- Second shaft of a micro servo's reduction: takes the motor's drive and passes it on, 3.09 times slower than the motor and 4.25 times faster than gear B.
- Runs free on a fixed Ø0.8 steel pin. Datum: pin axis; z = 0 on the thrust pad below. A stop above, out to radius 1.6, sits at z 1.92 (mm).
- Motor pinion, 3.375 toward +x: 11 teeth, module 0.15, 20°, shift 0.4, tip Ø2.05, z 0.82 to 1.92. Its hub lies below those teeth.
- Gear B, 4.2 toward -x: wheel with module 0.2, 20°, 34 teeth, shift -0.52, tip Ø7.0, z 0.02 to 0.82. Above that wheel its own pinion, Ø3.0, turns.
- 8,100 rpm, both ways, greased; 1.8 mN m at stall.
- Make 200,000 a year.

Gear B's wheel runs low and the motor pinion's teeth run high, so the large wheel goes on top and the small pinion underneath.

The ratios give 34 teeth above and 8 below. The wheel shares its level with gear B's Ø3.0 pinion, 4.2 away, so its tip radius must stay under 2.7. At Ø5.24 it clears by 0.08. The 8-tooth pinion has a profile shift of 0.52, which thickens its roots. Its root Ø1.3 leaves 0.24 of wall round the bore.

Acetal slides well on steel and moulds in one shot with both sets of teeth. The bore is Ø0.82, for 0.02 of play. The wheel is 0.85 thick and the whole gear 1.8 long, leaving about 0.1 of end play.

The gate sits on top at radius 1.6, where the stop may rub, so it is sunk in a well 0.25 deep.

The model, in FreeCAD:

```python
"""Gear A. Here z = 0 is the gear's underside, 0.02 above the thrust pad."""

import math
import FreeCAD as App
import Part
from FreeCAD import Vector

HIGH_SEAM = 12.8
SLIP = 0.05  # tapers the gate well: added to its radius at the mouth, taken off at the floor
THRUST_HIGH = 0.08
# module, pressure angle, count, shift, tip diameter, root diameter
A_WHEEL = (0.15, 20, 34, -0.56, 5.24, 4.58)
A_PINION = (0.2, 20, 8, 0.52, 2.16, 1.3)
BACKLASH = 0.015
A_FACE = 0.85
B_FACE = 0.8
WHEEL_GAP = 0.15  # between wheels that overlap
FILM = 0.02
BORE_PLAY, BORE_LEAD = 0.02, 0.05
A_GATE_R = 1.6
GATE_WELL_D, GATE_WELL_DEEP = 0.9, 0.25  # sinks the gate's stub below the running face
B_Z = HIGH_SEAM + THRUST_HIGH + FILM
C_Z = B_Z + B_FACE + WHEEL_GAP
A_LONG = C_Z + A_FACE - B_Z
PIN_D = 0.8


def polar(r, degrees):
    return Vector(r * math.cos(math.radians(degrees)), r * math.sin(math.radians(degrees)), 0)


def rims(part, d, z):
    """The round edges of that diameter at that height."""
    return [e for e in part.Edges if isinstance(e.Curve, Part.Circle)
            and abs(2 * e.Curve.Radius - d) < 0.005 and abs(e.Curve.Center.z - z) < 0.005]


def toothed(teeth, tooth_at=None, gap_at=None):
    """The outline of a spur gear with a tooth, or else a gap, at the given angle."""
    module, pressure_angle, count, shift, tip_d, root_d = teeth
    alpha, step = math.radians(pressure_angle), 360 / count
    pitch, tip = module * count / 2, tip_d / 2
    base, root = pitch * math.cos(alpha), root_d / 2
    foot = max(root + 0.35 * module, base)
    thick = module * (math.pi / 2 + 2 * shift * math.tan(alpha)) - BACKLASH / 2

    def half(r):
        roll = math.acos(min(base / r, 1))
        return math.degrees(thick / (2 * pitch) + math.tan(alpha) - alpha - math.tan(roll) + roll)

    def spline(points):
        curve = Part.BSplineCurve()
        curve.interpolate(points)
        return curve.toShape()

    flank = [foot + (tip - foot) * (k / 4) ** 1.5 for k in range(5)]
    edges = []
    for k in range(count):
        at = k * step + (tooth_at if gap_at is None else gap_at + step / 2)
        edges.append(spline([polar(r, at - half(r)) for r in flank]))
        edges.append(Part.Arc(polar(tip, at - half(tip)), polar(tip, at), polar(tip, at + half(tip))).toShape())
        edges.append(spline([polar(r, at + half(r)) for r in reversed(flank)]))
        edges.append(Part.Arc(polar(foot, at + half(foot)), polar(root, at + step / 2), polar(foot, at + step - half(foot))).toShape())
    return Part.Face(Part.Wire(edges))


def gate_well():
    """The recess round a pin gate, as a cutter that stands on z = 0."""
    return Part.makeCone(GATE_WELL_D / 2 + SLIP, GATE_WELL_D / 2 - SLIP, GATE_WELL_DEEP)


def compound_gear(lower, lower_long, upper, long, axle, gate):
    """Two sets of teeth, one on the other, on a bore that runs on the axle."""
    well = gate_well()
    well.Placement = gate
    gear = lower.extrude(Vector(0, 0, lower_long))
    gear = gear.fuse(upper.translated(Vector(0, 0, lower_long)).extrude(Vector(0, 0, long - lower_long)))
    gear = gear.cut(Part.makeCylinder((axle + BORE_PLAY) / 2, long + 2, Vector(0, 0, -1)))
    gear = gear.makeChamfer(BORE_LEAD, rims(gear, axle + BORE_PLAY, 0))
    return gear.cut(well)


on_top = App.Placement(Vector(0, A_GATE_R, A_LONG), App.Rotation(Vector(1, 0, 0), 180))

result = compound_gear(toothed(A_PINION, tooth_at=180), A_LONG - A_FACE, toothed(A_WHEEL, gap_at=0), A_LONG, PIN_D, on_top)
Part.show(result)
```
